A gas balancer helps to lift the arm of a palletizing robot. Its sealed cartridge needs an outer tube that carries the pull and takes the knocks.

Along the axis, from the balancer's lower pin:
- a welded disc, Ø118 and 15 thick, closes the tube from 63 mm on;
- the cartridge, Ø117.5, lies between 78 and 606;
- a gland closes the front at 650. It has an M120 × 2 thread, then a plain Ø120.5 land 22 mm long, and in its side four M8 threads for locking screws, 13 mm from the end.

The cartridge pulls against the gland with up to 11 kN, at every stroke. With the arm lowered, the tube passes a seat that leaves room for Ø135. Needed: 400 a year.

Drawn tube of 130 × 118 mm already has the right nominal bore for cartridge and disc, so it is sawn to 587 mm and worked only at the mouth. The usual tolerance on such a bore is ±0.7 mm, though, and at Ø117.3 the Ø117.5 cartridge would not go in. The tube must therefore be ordered with its bore held to 118.0 to 118.2 mm, which also suits the core of the M120 × 2 thread. S355 welds well to the disc.

The wall is 6 mm, and the M120 × 2 thread leaves 5 mm of it. There 11,000 N / 1,960 mm² gives 6 MPa, so strength is ample; the wall serves the thread and the knocks. Ø130 stays inside the Ø135 of room.

The mouth is bored to Ø120.6 for the gland's land, which centres the gland. Behind it lie about 26 mm of thread. Four Ø9 holes, 13 mm from the end, let the locking screws through. They sit in front of the thread, outside the path of the pull.

The model, in FreeCAD:

```python
"""Barrel."""

import FreeCAD as App
import Part
from FreeCAD import Vector


def steps(count, first=0):
    return [first + 360 * k / count for k in range(count)]


M8_CLEARANCE = 9

BARREL_R = 65
BARREL_BORE = 59
BARREL_START = 63
BARREL_END = 650
GLAND_DEEP = 44
GLAND_SCREWS = steps(4, 25)
GLAND_THREAD = 120
GLAND_PITCH = 2
GLAND_LAND = 22
GLAND_SEAT = GLAND_THREAD / 2 + 0.3
GLAND_CHAMFER = 0.5
THREAD_R = GLAND_THREAD / 2
LAND_END = BARREL_END - GLAND_LAND
THREAD_END = BARREL_END - GLAND_DEEP - 3 * GLAND_PITCH
BARREL_MOUTH = [
    (GLAND_SEAT + GLAND_CHAMFER, BARREL_END),
    (GLAND_SEAT, BARREL_END - GLAND_CHAMFER),
    (GLAND_SEAT, LAND_END - 2),
    (THREAD_R, LAND_END - 2.3),
    (THREAD_R, THREAD_END),
    (BARREL_BORE, THREAD_END),
]
profile = [(BARREL_BORE, BARREL_START), (BARREL_R, BARREL_START), (BARREL_R, BARREL_END), *BARREL_MOUTH]

points = [Vector(r, 0, z) for r, z in profile]
section = Part.Face(Part.makePolygon(points + points[:1]))
barrel = section.revolve(Vector(0, 0, 0), Vector(0, 0, 1), 360)

# radial screw holes, from 1 mm outside the barrel to 1 mm past the 7 mm wall
hole = Part.makeCylinder(M8_CLEARANCE / 2, 1 + 7 + 1, Vector(BARREL_R + 1, 0, BARREL_END - 13), Vector(-1, 0, 0))
holes = [hole.rotated(Vector(0, 0, 0), Vector(0, 0, 1), a) for a in GLAND_SCREWS]

result = barrel.cut(holes)
Part.show(result)
```
